Behind a rotary tiller's hood, this part trails to catch clods and stones from blades that move at 4.3 m/s, and folds forward onto the hood by hand for cleaning. The hood is 1,200 mm wide, and its crest lies 5 mm below the hinge axis. Two 12 mm barrel hinges sit at 300 mm each side of the middle. Swung back through 188°, the part comes to rest on the hood's rear lip. It may reach 300 mm from the hinge axis, and the machine must stay under 1.4 m wide. Wet soil and stones strike it all day; 300 a year.

It is lifted by hand, so it should be light, yet it must take stones. A 2 mm sheet of DC01 weighs about 5 kg at this size and can be beaten straight again.

I make it 1,230 mm wide, 15 past the hood at each side, so that less flies out at the corners. It reaches 268 mm from the hinge axis. The last 24 mm is bent by 15°. That fold stiffens the long free edge, and it points upward when the flap trails, so the edge slides over clods.

The sheet starts 5 mm from the hinge axis and is set below it, against the side of the 12 mm barrels, where it is welded. Folded forward, it then lies flat on the hood's crest. One cut and one fold make the part, with no tool of its own.

The part in CadQuery (millimetres):

```python
"""Flap, drawn folded forward on the hood: X forward, Y up, Z to the right.

The origin is the hood's centre of curvature, at mid-width; the hinge axis is 22.1 behind it and 252.5 above.
"""

import math
import cadquery as cq

TILLER_R = 247.5
TILLER_ARC = (1, 95)
FLAP_HALF = 615
FLAP_L = 245
HINGE_D = 12
SHEET = 2
LIP_L = 24
LIP_ANGLE = -15
BEND_R = 3


def polar(r, angle, centre=(0, 0)):
    return centre[0] + r * math.cos(math.radians(angle)), centre[1] + r * math.sin(math.radians(angle))


def beside(offset):
    """The corners of a line that runs offset above the middle of the sheet."""
    root = (FLAP_ROOT, FLAP_MID + offset)
    bend = (FLAP_BEND[0] - offset * math.tan(math.radians(LIP_ANGLE / 2)), FLAP_MID + offset)
    tip = polar(offset, LIP_ANGLE + 90, polar(LIP_L, LIP_ANGLE, FLAP_BEND))
    return [root, bend, tip]


HINGE_AT = polar(TILLER_R + HINGE_D / 2, TILLER_ARC[1])
FLAP_MID = TILLER_R + SHEET / 2 + 0.02
FLAP_ROOT = HINGE_AT[0] + math.sqrt((HINGE_D / 2) ** 2 - (HINGE_AT[1] - FLAP_MID - SHEET / 2) ** 2)
FLAP_BEND = (HINGE_AT[0] + FLAP_L, FLAP_MID)

top = beside(SHEET / 2)
bottom = beside(-SHEET / 2)

flap = (
    cq.Workplane("XY")
    .polyline(top + bottom[::-1])
    .close()
    .extrude(FLAP_HALF, both=True)
    .edges(cq.selectors.NearestToPointSelector((*top[1], 0)))
    .fillet(BEND_R + SHEET / 2)
    .edges(cq.selectors.NearestToPointSelector((*bottom[1], 0)))
    .fillet(BEND_R - SHEET / 2)
)

result = flap
```
